The drone's landing gear is two bent tubes that meet end to end under the hub, at front and rear. I need the piece that joins them at each meeting point.

Measure from the middle of the joint. The tubes are 22 mm outside and 18 mm inside, straight here, and end 2 mm either side of the middle. Clamps hold them to the hub at about 101 mm either side, so the tubes cannot pull apart. The hub's underside is 15 mm above the tube axis.

With a full tank the joint carries a steady 36 N m of bending. A firm landing raises that 2.5 times. It lives in wet stubble and spray. Build rate calls for 400 a year.

Bending is the whole job, so the splice is a close-fitting bar inside both tubes, turned from 6061-T6.

It is 17.8 mm across, which slides into the 18 mm bores. An 8 mm hole through it removes 20% of the weight but only 4% of the bending strength. The section modulus is 531 mm³, so 36 N m gives 68 MPa and a firm landing 170 MPa, below the alloy's yield of about 240.

Each end reaches 60 mm into its tube. The moment passes as a pair of forces, about 600 N if they act at the ends of that length. A shorter splice would press harder on the thin tube.

A collar in the middle, 4 mm wide and 22 mm across, fills the gap between the tubes and keeps the splice centred. The clamps trap it, so it needs no screw or glue.

The model, in FreeCAD:

```python
"""Skid splice."""

import FreeCAD as App
import Part
from FreeCAD import Vector

SKID_D = 22
SKID_START = 2
SPLICE_D, SPLICE_BORE, SPLICE_END = 17.8, 8, 62  # takes the bending from one skid over to the other


def half_section(points):
    """A turned piece's outline from (radius, z) points."""
    corners = [Vector(r, 0, z) for r, z in points]
    return Part.Face(Part.makePolygon(corners + corners[:1]))


def splice_side():
    """From one tip to the collar that lies between the two tubes."""
    r = SPLICE_D / 2
    return [(r - 1, SPLICE_END), (r, SPLICE_END - 1), (r, SKID_START), (SKID_D / 2, SKID_START)]


side = [(SPLICE_BORE / 2, SPLICE_END), *splice_side()]
section = half_section(side + [(r, -z) for r, z in reversed(side)])
splice = section.revolve(Vector(0, 0, 0), Vector(0, 0, 1), 360)

result = splice
Part.show(result)
```
